The base carries a round waffle iron and houses its mains connection. Datum: worktop z = 0, iron's axis x = y = 0, handle toward +y.
- Sheet-metal body above, 211 mm across: four flat seats at (±28, ±66), z = 25.5, for 3 mm screws from inside. Its floor sags to z = 21 in the middle. Leads enter by an 11.6 mm hole at (21, -88).
- Carry 20 N of iron, plus 100 N from a hand as far forward as y = 150.
- Open, the centre of mass is near y = -65; resist 5 N backward at z = 300.
- The open lid's 85 mm wide rear end hangs over y = -110 to -119, down to z = 39.
- House a 31 × 18 × 15 mm terminal block (screws at 10 mm centres), a 6.5 mm cord with its clamp (screws at 16 mm centres) and grommet (9 mm neck), and a screwed cover 65 × 70 mm.
- Take four push-in pads, 1 mm high, in 4 mm holes.
- Warm, splashed with batter; 60,000 a year.

The two tipping cases set the length. Against 5 N at z = 300 the rear pads must lie beyond y = -65 - 5 × 300 / 20 = -140; they are at -166.5, which gives 6.8 N. The front pads are at 151, under the forward hand.

Phenolic keeps its shape under a hot body and insulates the terminals. It is compression-moulded, open below, with 2.5 mm walls; slides form the two side windows.

A hand at y = 150 presses the front seats with 100 × 216 / 132 = 164 N, 82 N each. Solid posts about 8 mm across take that at under 2 MPa. Two lengthwise ribs stiffen the deck under all four seats.

A walled room at the rear holds the terminals. A chimney 11 mm across, with a 7 mm bore, stands up through the body's hole, so the leads never touch the sheet's edge. The shoulder behind the body stops at z = 38.5 and falls away rearward, leaving about 1.2 mm under the open lid. A notch in the edge on the -x side lets the cord out.

The part in CadQuery (millimetres):

```python
"""Base."""

from math import radians, sqrt, tan

import cadquery as cq

MEET_Z = 52.5
CROWN = 4.5
SEATS = [(x, y) for x in (-28, 28) for y in (-66, 66)]
SEAT_Z = 27
CORNER = 6
WALL = 2.5
PILOT, PILOT_DEPTH, POST_D = 2.6, 8.5, 7.5  # for 3 mm thread-cutting screws in phenolic
BASE_W, BASE_Z, BASE_DRAFT = 91, 1, 2
FOOT_R, FOOT_Y, FOOT_Z, FOOT_CROWN = 177.5, -124, 22, 1.5
SHOULDER_R, SHOULDER_Z, SHOULDER_TOP_W, SHOULDER_SIDE_Z = (106.5, 114.5, 127.5), 38.5, 70, 29
SHOULDER_BLEND = 4
NOSE_R, NOSE_Z, NOSE_CORNER, DECK_Z = 164, 25, 8, 23.5
ARCH_GAP, ARCH_ENDS, CROSS_RIBS = 7, 82, (-25, 25, 100)
WINDOW_Y, WINDOW_L, WINDOW_Z, WINDOW_H = 135, 13, 12.5, 13
TOE_X, TOE_Y, TOE_H = 33, -153, 0.8  # the rear corners stand lower than the edge between them
PADS = [(x, y) for x in (-41, 41) for y in (-166.5, 151)]  # right in the corners
PAD_D = 8.5
PAD_H = BASE_Z
PAD_STEM = 4
PAD_L = 6
ROOM_W, ROOM_Y, ROOM_Z = 65, (-146, -76), 4  # the room for the cord's connection
COVER_SCREWS, COVER_CUP = [(22, -137), (-22, -88)], 7
CHIMNEY_AT, CHIMNEY_D, CHIMNEY_BORE = (21, -88), 11, 7
CORD_D, CORD_Z, CORD_SQUEEZE, GROMMET_R = 6.5, 12.5, 1.5, 4.5
CORD_WAY_Y, CORD_WAY = -42, 9.5  # a notch leads the cord out on the -x side
CLAMP_Y = -87
CLAMP_PITCH = 16
CLAMP_Z = CORD_Z - (CORD_D - CORD_SQUEEZE) / 2
TERMINAL_Y = -115
TERMINAL_Z = 20
POLE_PITCH = 10


def turned(*points):
    """The solid that an outline of (r, z) sweeps about z."""
    return cq.Workplane("XZ").polyline(points).close().revolve(360, (0, 0, 0), (0, 1, 0))


def across(*points):
    """The solid that an outline of (y, z) sweeps along x."""
    return cq.Workplane("YZ").polyline(points).close().extrude(200, both=True)


def post(at, d, z0, z1, draft=1):
    """A round post, d across at z0, that narrows toward z1."""
    tip = d / 2 - abs(z1 - z0) * tan(radians(draft))
    return turned((0, z0), (d / 2, z0), (tip, z1), (0, z1)).translate((*at, 0))


def flared(width, length, height, corner=0, draft=1):
    """A block that stands on the origin, width by length there, and widens upward."""
    grow = height * tan(radians(draft))
    plan = cq.Sketch().rect(width + 2 * grow, length + 2 * grow)
    if corner:
        plan = plan.vertices().fillet(corner + grow)
    block = cq.Workplane("XY").placeSketch(plan).extrude(height, taper=draft)
    return block.rotate((0, 0, 0), (1, 0, 0), 180).translate((0, 0, height))


def strap(width, rear, front, corner):
    """A plan with straight sides, and ends that are arcs about the middle."""
    a, b = sqrt(rear**2 - width**2 / 4), sqrt(front**2 - width**2 / 4)
    outline = (
        cq.Workplane("XY")
        .moveTo(-width / 2, -a)
        .threePointArc((0, -rear), (width / 2, -a))
        .lineTo(width / 2, b)
        .threePointArc((0, front), (-width / 2, b))
        .close()
    )
    return cq.Sketch().face(outline.val()).vertices().fillet(corner)


def base_hull(inset=0.0):
    """Spine, shoulder, nose and rear foot as a solid, or the form that lies inset within them."""
    inner, crest, toe = SHOULDER_R
    half, top, deck, lean = BASE_W / 2 - inset, SHOULDER_Z - inset, DECK_Z - inset, tan(radians(BASE_DRAFT))
    side = [
        (half + lean * BASE_Z, 0),
        (half - lean * (SHOULDER_SIDE_Z - BASE_Z), SHOULDER_SIDE_Z - inset / 2),
        (SHOULDER_TOP_W / 2 - inset / 2, top),
    ]
    shoulder = (
        cq.Workplane("XZ")
        .polyline(side + [(-x, z) for x, z in reversed(side)])
        .close()
        .extrude(200)
        .intersect(turned((0, 0), (toe - inset + lean * FOOT_Z, 0), (toe - inset, FOOT_Z - inset / 2),
                          (crest - inset / 2, top), (0, top)))
        .edges()
        .filter(lambda e: e.Center().y < -1 and e.Center().z > 1)
        .fillet(SHOULDER_BLEND - inset / 2)
    )
    dish = (  # dished under the shell
        cq.Workplane("XZ")
        .moveTo(0, deck - CROWN)
        .lineTo(10, deck - CROWN)
        .tangentArcPoint((inner + inset, deck), relative=False)
        .lineTo(inner + inset + 0.6, top + 1)
        .lineTo(0, top + 1)
        .close()
        .revolve(360, (0, 0, 0), (0, 1, 0))
    )
    hull = (
        cq.Workplane("XY")
        .placeSketch(strap(2 * side[0][0], inner - 10, NOSE_R - inset, NOSE_CORNER - inset))
        .extrude(top, taper=BASE_DRAFT)
        .intersect(turned((0, 0), (NOSE_R + 1, 0), (NOSE_R + 1, NOSE_Z - inset), (crest, top), (0, top)))
        .union(shoulder)
        .cut(dish)
    )

    foot_plan = (
        strap(2 * half, FOOT_R - inset, NOSE_R, CORNER - inset)
        .push([(0, FOOT_Y - inset - 100)])
        .rect(200, 200, mode="i")
    )
    foot_h = FOOT_Z + FOOT_CROWN + 1
    neck = (
        cq.Workplane("XY", origin=(0, FOOT_Y + 3, BASE_Z))
        .rect(2 * half - 9, 26)
        .extrude(foot_h, taper=BASE_DRAFT)
    )
    crown = (
        cq.Workplane("XZ")
        .moveTo(-BASE_W / 2, FOOT_Z - inset)
        .threePointArc((0, FOOT_Z + FOOT_CROWN - inset), (BASE_W / 2, FOOT_Z - inset))
        .lineTo(BASE_W / 2, 0)
        .lineTo(-BASE_W / 2, 0)
        .close()
        .extrude(200, both=True)
    )
    foot = (
        cq.Workplane("XY", origin=(0, 0, BASE_Z))
        .placeSketch(foot_plan)
        .extrude(foot_h, taper=BASE_DRAFT + 1)
        .union(neck)
        .intersect(crown)
    )
    return hull.union(foot)


def cord_way():
    notch = cq.Sketch().trapezoid(CORD_WAY + 3, CORD_WAY, 80).vertices(">Y").fillet(2)
    return cq.Workplane("YZ", origin=(0, CORD_WAY_Y, CORD_WAY / 2)).placeSketch(notch).extrude(-BASE_W)


def under_base():
    """All that lies below the base's lower edge, which is arched under the shell and eased between the rear corners."""
    eased = BASE_Z + TOE_H
    under = across((-200, -40), (-200, BASE_Z), (TOE_Y, BASE_Z), (TOE_Y + 1, eased), (FOOT_Y + 4, eased), (FOOT_Y + 10, BASE_Z),
                   (-ARCH_ENDS - 6, BASE_Z), (-ARCH_ENDS, ARCH_GAP), (ARCH_ENDS, ARCH_GAP), (ARCH_ENDS + 6, BASE_Z), (200, BASE_Z), (200, -40))
    toe = (
        cq.Workplane("XZ", origin=(0, TOE_Y, eased / 2))
        .placeSketch(cq.Sketch().trapezoid(2 * TOE_X + 2, eased, 40))
        .extrude(40)
    )
    return under.union(toe).union(cord_way())


def window(side, reach=10):
    return (
        flared(WINDOW_H, WINDOW_L, reach, corner=2, draft=2)
        .rotate((0, 0, 0), (0, 1, 0), side * 90)
        .translate((side * (BASE_W / 2 - 5), WINDOW_Y, WINDOW_Z))
    )


room_l, room_y = ROOM_Y[1] - ROOM_Y[0], sum(ROOM_Y) / 2
room = (
    cq.Workplane("XY", origin=(0, room_y, ROOM_Z))
    .placeSketch(cq.Sketch().rect(ROOM_W - 2 * WALL, room_l - 2 * WALL).vertices().fillet(2))
    .extrude(SHOULDER_Z, taper=1)
)
# walls and bosses
inside = flared(ROOM_W - 1, room_l - 1, SHOULDER_Z, corner=4).translate((0, room_y, ROOM_Z)).cut(room)
for y in CROSS_RIBS:
    inside = inside.union(flared(BASE_W, 2, SHOULDER_Z).translate((0, y, ARCH_GAP + 2)))
# two ribs under the seats carry a hand that leans on the lid
rib_l = SHOULDER_R[1] - ROOM_Y[1] + 10
for s in (-1, 1):
    rib = flared(WALL, rib_l, SHOULDER_Z)
    inside = inside.union(rib.translate((s * SEATS[-1][0], ROOM_Y[1] - 2 + rib_l / 2, ARCH_GAP)))
inside = inside.union(
    flared(CLAMP_PITCH, 3, SHOULDER_Z).translate((0, CLAMP_Y, CLAMP_Z + CORD_D - CORD_SQUEEZE))
)
screws = [(at, COVER_CUP) for at in COVER_SCREWS]
screws += [((s * CLAMP_PITCH / 2, CLAMP_Y), CLAMP_Z) for s in (-1, 1)]
screws += [((s * POLE_PITCH / 2, TERMINAL_Y), TERMINAL_Z) for s in (-1, 1)]
for at, z in screws:
    inside = inside.union(post(at, POST_D, z, SHOULDER_Z, -1))
    inside = inside.cut(post(at, PILOT, z, z + PILOT_DEPTH, 0.5))
for at in PADS:
    inside = inside.union(post(at, PAD_D, PAD_H, SHOULDER_Z, -1))
inside = inside.cut(cord_way()).intersect(base_hull(WALL / 2))

seat = MEET_Z - SEAT_Z
part = base_hull()
for side in (-1, 1):  # frames round the windows of the nose
    frame = (
        cq.Workplane("XY", origin=(side * (BASE_W / 2 - 1), WINDOW_Y, BASE_Z))
        .rect(4, WINDOW_L + 6)
        .extrude(WINDOW_Z + WINDOW_H / 2 + 2, taper=1)
    )
    part = part.union(frame)
part = part.cut(base_hull(WALL)).cut(under_base()).cut(window(-1)).cut(window(1))
part = part.union(inside)
for at in PADS:
    part = part.cut(post(at, PAD_STEM, PAD_H, PAD_H + PAD_L + 2, 0.5))
for at in SEATS:
    boss = turned((0, seat - 11), (POST_D / 2, seat - 11), (POST_D / 2 + 0.5, seat - 5), (POST_D / 2 + 0.3, seat), (0, seat))
    part = part.union(boss.translate((*at, 0)))
    part = part.cut(post(at, PILOT, seat, seat - PILOT_DEPTH, 0.5))
part = part.union(post(CHIMNEY_AT, CHIMNEY_D, DECK_Z - 3, DECK_Z + 5))
part = part.cut(post(CHIMNEY_AT, CHIMNEY_BORE, DECK_Z - 6, DECK_Z + 6))
grommet = (  # takes the cord's grommet
    cq.Workplane("XZ", origin=(0, ROOM_Y[1] - WALL / 2, 0))
    .moveTo(-GROMMET_R, CORD_Z)
    .threePointArc((0, CORD_Z + GROMMET_R), (GROMMET_R, CORD_Z))
    .lineTo(GROMMET_R + 0.5, 0)
    .lineTo(-GROMMET_R - 0.5, 0)
    .close()
    .extrude(WALL, both=True)
)

result = part.cut(grommet)
```
